An angle sensor at the rear of a servo motor reads a disc magnet, 8 mm across and 2.5 thick, magnetised across its diameter, and this part carries that magnet on the shaft at up to 6000 rpm and about 105 °C. Starting from the shoulder where the shaft's rear stub begins, the stub is 5.98 mm across and 4.7 long, with a flat 2.5 mm from the axis for an M3 x 4 set screw at 2.5. The magnet's face must stand at 7.5, which is 2 mm short of the circuit board, and the part passes through a fixed bore of 19 mm. It must not disturb the magnet's field or slip in angle, and it has to come off again; 50,000 a year.

Steel would short-circuit the magnet's field, so the holder is brass. C360 turns quickly, and one chucking cuts stub bore, magnet pocket and outside together, which keeps the magnet centred on the shaft.

The bore is 6 mm, a close sliding fit on the 5.98 stub. The pocket is 8.05 mm across, with 0.05 left for adhesive, and 2.5 deep, so the magnet ends flush with the holder at 7.5. Its floor lies at 5, which is 0.3 beyond the stub's end: the holder seats on the shoulder and never on the stub's tip.

The outside is 14 mm. That leaves 2.5 mm all round in the fixed bore, and a wall of 4 mm for the set screw's thread. Pressed on the flat, the 4 mm screw ends at radius 6.5, half a millimetre below the surface, so nothing sticks out as it turns.

The part in CadQuery (millimetres):

```python
"""Magnet holder."""

import cadquery as cq

EDGE = 0.3
STUB_D = 6
STUB_AT = 74.5
HOLDER_D, HOLDER_END = 14, 82
SENSE_D, SENSE_T, GLUE_PLAY = 8, 2.5, 0.05
SET_SCREW_AT = 77


def section(corners):
    """Half the section of a round piece: corners are (radius, z)."""
    return cq.Workplane("XZ").polyline(corners).close()


HOLDER_L = HOLDER_END - STUB_AT

r, bore, pocket = HOLDER_D / 2, STUB_D / 2, (SENSE_D + GLUE_PLAY) / 2
holder = section([(bore + EDGE, 0), (r - EDGE, 0), (r, EDGE), (r, HOLDER_L - EDGE), (r - EDGE, HOLDER_L), (pocket + EDGE, HOLDER_L),
                  (pocket, HOLDER_L - EDGE), (pocket, HOLDER_L - SENSE_T), (bore, HOLDER_L - SENSE_T), (bore, EDGE)]).revolve(360, (0, 0), (0, 1))
set_screw = cq.Workplane("YZ").center(0, SET_SCREW_AT - STUB_AT).circle(3 / 2).extrude(r)

result = holder.cut(set_screw)
```
